- Front lid of a tilting camera head. It holds the glass in front of the lens and keeps rain out.
- Datum: the head's tilt axis on its centre line, x right, z up. Depths are forward from the case's front end.
- Case: 82 × 110 mm outside with 5 mm corners, centred at z = −14. The opening is 74 × 106 mm. Ports of 8 × 9 mm in its corners have M3 threads at x = ±33.5, z = 35 and −63.
- Lens: axis at x = 0, z = 12, barrel 38 mm across with a 32 mm opening, ending 1 mm behind the case's front end.
- Glass: round, 40 mm across, 2 mm thick.
- Load: wind, drops of rain, and the head being set down on its face.
- 100 a year. It comes off when the camera is serviced.

The lid has two jobs, sealing the case and protecting the glass.

It is a 3 mm plate that stays 1.5 mm inside the case's outline all round, so no edge sticks out to be caught. A rim 2 mm deep and 1.5 thick enters the case with 0.3 mm clearance and is bedded in sealant. It is cut away at the four ports, where M3 screws go through 3.4 mm holes.

The glass lies in a 40.6 mm recess, glued to a ledge 3.3 mm wide. The opening inside the ledge is 34 mm, wider than the lens's 32. Round the glass a tapered collar rises 7 mm from the plate, 5 mm beyond the glass, so a head set on its face rests on the collar.

Plate, rim and collar print as one piece of PA12 from powder, which is then painted.

The part in build123d (millimetres):

```python
"""Camera front. Here y is up from the tilt axis (the brief's z), z runs forward from the case's front end, and x points left."""

from functools import cache
from build123d import *

CLEAR = {2.2: 2.6, 2.5: 2.9, 2.9: 3.4, 3: 3.4, 4: 4.5}  # clearance hole for each screw
CAMERA_W = 82
CAMERA_Z = (-69, 41)
CAMERA_WALL = 2
CAMERA_R = 5
LID_T = 3
LID_SIDE, LID_SPIGOT, LID_PLAY = 1.5, (1.5, 2), 0.3  # the lid's rim enters the case, and is bedded in silicone sealant
SIDE_WALL = 4
CAMERA_PORTS = [(x, z) for x in (33.5, -33.5) for z in (35, -63)]
LENS_Z = 12
LENS_D = 40
BASE = (Align.CENTER, Align.CENTER, Align.MIN)
UP = (0, 0, 1)
CUT = Mode.SUBTRACT


def facing(at, way):
    return Plane(origin=at, z_dir=way).location


def rod(d, at, way, length, mode=Mode.ADD):
    with Locations(facing(at, way)):
        Cylinder(d / 2, length, align=BASE, mode=mode)


def bore(d, at, way, depth, lead_in=0.0):
    rod(d, at, way, depth, CUT)
    if lead_in:
        with Locations(facing(at, way)):
            Cone(d / 2 + lead_in, d / 2, lead_in, align=BASE, mode=CUT)


def rounded(plane, width, height, radius, at=(0, 0)):
    with BuildSketch(plane) as sketch:
        with Locations(at):
            RectangleRounded(width, height, radius)
    return sketch.sketch


def camera_outline(plane, inset=0.0):
    bottom, top = CAMERA_Z
    return rounded(plane, CAMERA_W - 2 * inset, top - bottom, CAMERA_R - inset / 3, (0, (bottom + top) / 2))


def camera_lid():
    (bottom, top), (wall, depth) = CAMERA_Z, LID_SPIGOT
    with BuildSketch() as spigot:
        with Locations((0, (bottom + top) / 2)):
            for inset, mode in ((LID_PLAY, Mode.ADD), (LID_PLAY + wall, CUT)):
                Rectangle(CAMERA_W - 2 * (SIDE_WALL + inset), top - bottom - 2 * (CAMERA_WALL + inset), mode=mode)
        with Locations(*CAMERA_PORTS):
            Rectangle(10, 11, mode=CUT)
    extrude(camera_outline(Plane.XY, LID_SIDE), LID_T)
    extrude(spigot.sketch, -depth)
    for spot in CAMERA_PORTS:
        bore(CLEAR[3], (*spot, 0), UP, LID_T)


@cache
def make_camera_front():
    r = LENS_D / 2
    with BuildPart() as part:
        camera_lid()
        with Locations((0, LENS_Z, LID_T)):
            Cone(r + 5, r + 3.5, 7, align=BASE)
        bore(LENS_D + 0.6, (0, LENS_Z, LID_T), UP, 7)
        bore(LENS_D - 6, (0, LENS_Z, 0), UP, LID_T)
    return part.part


result = make_camera_front()
```
